Please design the housing at the end of each drone arm, 600 a year. It joins motor, speed controller and arm tube. The datum is where the rotor's axis crosses the arm's axis, with the arm toward -x.

- Tube: 34.9 mm, ending at x = -59 under a 2 mm bushing flange, with a level M4 cross bolt at x = -90. Its leads must reach the controller.
- Motor: a 48 mm foot at z = -5 with four M4 threads on a 34 mm circle. The spinning rim is 83 mm across, from z = 2 up. It draws cooling air from below. Under the foot a 15 mm washer and a screw spin with the shaft, down to z = -8.5.
- Controller: 62 x 34 mm, from x = -44 to 18, standing under the motor on a lid that closes at z = -33. It is 22 mm high as far as x = -32 and 8 mm beyond. Three 4.5 mm motor leads, with a 20 x 7.5 mm plug, come down to it at x = 30.

Peak lift is 144 N. Keep spray out of the controller.

Motor above, controller below, tube from the side: that is two open pockets back to back and one cored neck. I cast it in A356 and machine the fits. The sides have 1.4 degrees of draft, so a pattern draws up and down.

The motor's well is 43 mm in radius at its rim. With the draft it clears the spinning rim by 0.9 mm at the tightest point. Its wall is 2.8 mm at the top and about 4 mm at the floor. The floor is 4.5 mm thick, with a machined 48.1 mm seat for the motor's foot. The 0.9 mm beside the rim is too little for a wall left as cast: in sand, its errors of size and place can together use it up, and the rim would rub. So the casting carries 1 mm of stock on the well's wall, machined off to the drawn size in one setting with the seat.

The controller's bay is 24.5 mm deep for the 22 mm unit. A 9 x 22 mm slot passes the motor's plug and can then be sealed. Six 8 mm air holes lie outside the bay, so cooling air doesn't carry spray into it.

The neck is a closed socket, 45 mm deep. Its core runs on far enough to open a way for the leads into the bay.

CAD program (build123d, mm):

```python
"""Motor pod. Its neck is a closed socket, bonded on the tube; the cross bolt backs up the glue."""

import math
from functools import cache
from build123d import *

CLEAR_M4 = 4.5
BOLT_HOLE = 4.3  # M4 cross bolts, close series; a jig keeps an arm square while its glue cures, and its locknuts are only snugged, to 0.8 N m
SOCKET_DEPTH = 45
TUBE_BORE = 35.25  # takes the largest drawn tube
POD_R, POD_TOP, POD_UNDER, POD_DRAFT, POD_EDGE, BROW_EDGE = 46.4, 26, -8.5, 1.4, 3, 2
POD_WAIST, POD_NOSE, POD_BROW_X = (-46, 27), (-66, 19.5), -46
NECK_D, NECK_X, RING_D, RING_W, RING_FLAT, POD_BOLT_X = 41, -102, 45, 12, 21.5, -90
SEAM_X, SEAM_W, SEAM_DEPTH = -73.5, 1.5, 0.5
NECK_CORE_D, NECK_CORE_X = 32.5, -45.6
WELL_R, WELL_FLOOR, SEAT_Z, SEAT_HOLE_D = 43, -4, -5, 21
BAY_OUTLINE, BAY_R, BAY_Z, BAY_EDGE = [(41, 11), (28, 25), (-38, 25), (-63.5, 14.5)], 8, -33, 1.5
BAY_ROOM = [(38, 10), (31.5, 16.5), (21.5, 16.5), (21.5, 22), (-36, 22), (-47, 18.5), (-47, 10), (-60.5, 10)]
BAY_ROOM_R = [4, 4, 2.8, 2.5, 5, 2.5, 4, 3]
LID_SCREWS = [(26, 20.7), (26, -20.7), (-52, 14.5), (-52, -14.5)]
PHASE_X = 30
PHASE_SLOT = (9, 22, 3.3)
AIR_R, AIR_D, AIR_ANGLES = 36.5, 8, (72, 90, 108, 252, 270, 288)
CARRIER_D = 48
CARRIER_PCD = 34
UP = (Align.CENTER, Align.CENTER, Align.MIN)
DOWN = (Align.CENTER, Align.CENTER, Align.MAX)


def polar(r, angle):
    return r * math.cos(math.radians(angle)), r * math.sin(math.radians(angle))


def mirrored(half):
    """A closed outline from its half on +y."""
    return half + [(x, -y) for x, y in reversed(half) if y]


def rounded(points, radii, z=0):
    """A polygon with rounded corners, at height z."""
    with BuildSketch(Plane.XY.offset(z)) as outline:
        Polygon(*points, align=None)
        for point, radius in zip(points, radii if isinstance(radii, list) else [radii] * len(points)):
            if radius:
                fillet(outline.vertices().sort_by_distance(point)[0], radius)
    return outline.sketch


def edges_at(shape, z):
    return [e for e in shape.edges() if all(abs((e @ t).Z - z) < 0.01 for t in (0, 0.5, 1))]


def turned(profile):
    """A solid of revolution about z, from (radius, z) corners."""
    with BuildPart() as part:
        with BuildSketch(Plane.XZ):
            Polygon(*profile, align=None)
        revolve(axis=Axis.Z)
    return part.part


def ring(outer, inner, height):
    with BuildPart() as part:
        with BuildSketch():
            Circle(outer / 2)
            Circle(inner / 2, mode=Mode.SUBTRACT)
        extrude(amount=height)
    return part.part


def drill(at, way, d, depth):
    """A flat-bottomed hole in the piece that is being built."""
    with Locations(Plane(at, z_dir=way)):
        Cylinder(d / 2, depth, align=UP, mode=Mode.SUBTRACT)


def stub(at, way, d, length):
    """A round boss on the piece that is being built."""
    with Locations(Plane(at, z_dir=way)):
        Cylinder(d / 2, length, align=UP)


TAP_DRILL = {3: 2.5, 4: 3.3, 5: 4.2, 8: 6.8}
TAP_RUN_OUT = {3: 1.5, 4: 2, 5: 2.5}


def tapped(at, way, d, depth):
    """A blind thread, with the drilled run-out below it."""
    drill(at, way, d, depth)
    drill(at, way, TAP_DRILL[d], depth + TAP_RUN_OUT[d])


def pod_plan():
    """The pod's teardrop, at the height of the arm's axis."""
    tangent = polar(POD_R, 126)
    with BuildSketch() as plan:
        with BuildLine():
            ThreePointArc((tangent[0], -tangent[1]), (POD_R, 0), tangent)
            for side in (1, -1):
                a, b, c = ((x, side * y) for x, y in (tangent, POD_WAIST, POD_NOSE))
                Line(a, b)
                TangentArc(b, c, tangent=Vector(b) - Vector(a))
            Line(POD_NOSE, (POD_NOSE[0], -POD_NOSE[1]))
        make_face()
    return plan.sketch


def bay_plan(inset=0, z=0):
    with BuildSketch(Plane.XY.offset(z)) as plan:
        add(rounded(mirrored(BAY_OUTLINE), BAY_R))
        if inset:
            offset(amount=-inset)
    return plan.sketch


def bay_room(inset, z):
    """The bay inside its walls and screw bosses."""
    with BuildSketch(Plane.XY.offset(z)) as plan:
        add(rounded(mirrored(BAY_ROOM), BAY_ROOM_R + BAY_ROOM_R[::-1]))
        if inset:
            offset(amount=-inset)
    return plan.sketch


@cache
def pod_form(stock=0):
    """The pod as cast, without the core in its neck; stock lies on the well's wall, the bay's rim and the neck's mouth."""
    rise = math.tan(math.radians(POD_DRAFT))
    with BuildPart() as form:
        extrude(pod_plan(), POD_TOP, dir=(0, 0, 1), taper=POD_DRAFT)
        extrude(pod_plan(), -POD_UNDER, dir=(0, 0, -1), taper=POD_DRAFT)
        with BuildSketch(Plane.XZ):  # the brow slopes down to the neck
            Polygon((POD_BROW_X, POD_TOP), (POD_NOSE[0] - 2, 4), (POD_NOSE[0] - 2, POD_TOP), align=None)
        extrude(amount=POD_R, both=True, mode=Mode.SUBTRACT)
        fillet([e for e in edges_at(form.part, POD_UNDER) if e.center().X > POD_NOSE[0] + 1], POD_EDGE)
        brow = form.faces().filter_by(GeomType.PLANE).filter_by(lambda face: 0.3 < face.normal_at().Z < 0.9)[0]
        fillet([e for e in brow.edges() if abs(e.center().Y) > 5], BROW_EDGE)
        stub((NECK_X - stock, 0, 0), (1, 0, 0), NECK_D, POD_BROW_X - NECK_X + stock)
        with Locations(Plane.YZ.offset(POD_BOLT_X)):
            add(turned([(0, -RING_W / 2), (NECK_D / 2 - 0.5, -RING_W / 2), (RING_D / 2, 2 - RING_W / 2), (RING_D / 2, RING_W / 2 - 2), (NECK_D / 2 - 0.5, RING_W / 2), (0, RING_W / 2)]))
        extrude(bay_plan(-(POD_UNDER - BAY_Z) * rise, POD_UNDER), POD_UNDER - BAY_Z + stock, dir=(0, 0, -1), taper=POD_DRAFT)
        # Motor well and controller bay; the well's wall is cast with 1 mm of stock and machined in one setting with the seat
        with Locations((0, 0, POD_TOP)):
            Cone(WELL_R - stock - (POD_TOP - WELL_FLOOR) * rise, WELL_R - stock, POD_TOP - WELL_FLOOR, align=DOWN, mode=Mode.SUBTRACT)
        with BuildPart(mode=Mode.SUBTRACT) as room:
            loft([bay_room((z - BAY_Z) * rise, z) for z in (BAY_Z - stock, POD_UNDER)], ruled=True)
            fillet(edges_at(room.part, POD_UNDER), BAY_EDGE)
    return form.part


def neck_core(stock=0):
    with BuildPart() as core:
        with Locations(Plane.YZ.offset(NECK_X - stock)):
            Cone(NECK_CORE_D / 2, NECK_CORE_D / 2 - 1, NECK_CORE_X - NECK_X + stock, align=UP)
    return core.part


CARRIER_SCREWS = [polar(CARRIER_PCD / 2, 45 + 90 * k) for k in range(4)]
AIR_HOLES = [polar(AIR_R, a) for a in AIR_ANGLES]
LID_THREAD, POD_SEAT_D = 7, CARRIER_D + 0.1


def phase_slot(margin=0, z=0):
    width, length, radius = PHASE_SLOT
    with BuildSketch(Plane.XY.offset(z)) as slot:
        with Locations((PHASE_X, 0)):
            RectangleRounded(width + 2 * margin, length + 2 * margin, radius + margin)
    return slot.sketch


with BuildPart() as pod:
    add(pod_form())
    add(neck_core(), mode=Mode.SUBTRACT)
    drill((NECK_X, 0, 0), (1, 0, 0), TUBE_BORE, SOCKET_DEPTH)
    with Locations([(POD_BOLT_X, side * (RING_FLAT + 2), 0) for side in (1, -1)]):
        Box(RING_W, 4, RING_D, mode=Mode.SUBTRACT)
    drill((POD_BOLT_X, -RING_D, 0), (0, 1, 0), BOLT_HOLE, 2 * RING_D)
    with Locations(Plane.YZ.offset(SEAM_X - SEAM_W / 2)):
        add(ring(RING_D, NECK_D - 2 * SEAM_DEPTH, SEAM_W), mode=Mode.SUBTRACT)
    drill((0, 0, SEAT_Z), (0, 0, 1), POD_SEAT_D, 3)
    extrude(phase_slot(z=WELL_FLOOR), WELL_FLOOR - POD_UNDER + BAY_EDGE, dir=(0, 0, -1), mode=Mode.SUBTRACT)
    for places, d in (([(0, 0)], SEAT_HOLE_D), (CARRIER_SCREWS, CLEAR_M4), (AIR_HOLES, AIR_D)):
        for x, y in places:
            drill((x, y, WELL_FLOOR), (0, 0, -1), d, WELL_FLOOR - POD_UNDER)
    for x, y in LID_SCREWS:
        tapped((x, y, BAY_Z), (0, 0, 1), 3, LID_THREAD)

result = pod.part
```
